Upright axle on which a robot arm's turret turns, ±170°. Heights are from the top of the deck.

- Turret plate: rests at 66 mm, with a 16 mm centring bore and four 5.5 mm holes on a 44 mm circle.
- Thrust bearing: 25 mm bore, its upper washer ends at 59 mm.
- Two 25 mm bore ball bearings: 0 to 12 and 32 to 44 mm.
- Worm wheel: 20 mm bore with a 6 mm keyway, from -39.8 to -0.1 mm. It is already in mesh when the spindle comes down from above, and can't be lifted past its worm. Below it there is free access.
- Loads: 77 N m of tilt, 160 N of weight, 40 N m peak torque.
- One a year.

The order of assembly shapes the lower end. The spindle drops through the bearings into a wheel that is already meshed. The key can't be in place yet: its corners would stand 12.8 mm from the axis, and the bearings' bores leave only 12.5 mm. Its seat therefore runs out at the bottom: the key slides up from below, and an end washer on an M6 thread shuts it in.

The steps follow the neighbours: 19.98 mm in the wheel, 25 mm through the bearings, then a 56 mm flange, 7 mm thick, that sits on the thrust washer and has four M5 threads for the turret. A 4 mm high pilot centres the plate.

The wheel is clamped against the step at -0.1 mm, just clear of the lower bearing. The shaft ends 0.5 mm inside the wheel, so the washer grips the wheel.

It is turned in one piece from 303 stainless. The tilt gives 50 MPa in the 25 mm section, and no weld or joint lies in that path.

The model, in CadQuery:

```python
"""Spindle."""

from math import radians, tan
import cadquery as cq

T5 = 4.76
EDGE = 0.5  # the lead-in chamfer
base_worm_face = 14  # of the wheel
block_half = 28
thrust_z = 48
thrust_h = 11
spindle_flange_d = 56
spindle_flange_t = 7
spindle_circle = 44
joint_shaft_d = 20

joint_key_w, joint_key_l, joint_key_depth = 6, 28, 3.5  # DIN 6885, square; depth: of its seat in the shaft
base_worm_z = -T5 - block_half
spindle_end = base_worm_z - base_worm_face / 2 + 0.5
spindle_flange_z = thrust_z + thrust_h
spindle_top = spindle_flange_z + spindle_flange_t
spindle_key_z = spindle_end + 0.2 + joint_key_l / 2
spindle_pilot_d = 16
spindle_shoulder = -0.1  # the wheel is clamped on this shoulder, just clear of the lower bearing

shaft_r = joint_shaft_d / 2 - 0.01
bearing_r = 12.5
flange_r = spindle_flange_d / 2
pilot_r = spindle_pilot_d / 2 - 0.02
pilot_top = spindle_top + 4

spindle_profile = [
    (0, spindle_end),
    (shaft_r - EDGE, spindle_end),
    (shaft_r, spindle_end + EDGE),
    (shaft_r, spindle_shoulder),
    (bearing_r - EDGE, spindle_shoulder),
    (bearing_r, spindle_shoulder + EDGE),
    (bearing_r, spindle_flange_z),
    (flange_r - EDGE, spindle_flange_z),
    (flange_r, spindle_flange_z + EDGE),
    (flange_r, spindle_top - EDGE),
    (flange_r - EDGE, spindle_top),
    (pilot_r, spindle_top),
    (pilot_r, pilot_top - EDGE),
    (pilot_r - EDGE, pilot_top),
    (0, pilot_top),
]
spindle = cq.Workplane("XZ").polyline(spindle_profile).close().revolve(360, (0, 0), (0, 1))

# the seat of the key, open at the end of the shaft
keyseat = (
    cq.Workplane("YZ", origin=(joint_shaft_d / 2 - joint_key_depth, 0, spindle_key_z - joint_key_w / 2))
    .slot2D(joint_key_l + joint_key_w, joint_key_w, 90)
    .extrude(joint_key_depth + 1)
)
spindle = spindle.cut(keyseat)

# M6 in the end: the thread at its major diameter, drilled three pitches on
end_d, end_pitch, end_depth = 6, 1.0, 14
core = (end_d - end_pitch) / 2
deep = end_depth + 3 * end_pitch
end_hole = (
    cq.Workplane("XZ", origin=(0, 0, spindle_end))
    .polyline([
        (0, 0),
        (end_d / 2, 0),
        (end_d / 2, end_depth),
        (core, end_depth),
        (core, deep),
        (0, deep + core / tan(radians(59))),
    ])
    .close()
    .revolve(360, (0, 0), (0, 1))
)
spindle = spindle.cut(end_hole)

# M5 through the flange, for the turret
spindle_screws = (
    cq.Workplane("XY", origin=(0, 0, spindle_top))
    .polarArray(spindle_circle / 2, 45, 360, 4)
    .circle(5 / 2)
    .extrude(-spindle_flange_t)
)
spindle = spindle.cut(spindle_screws)

result = spindle
```
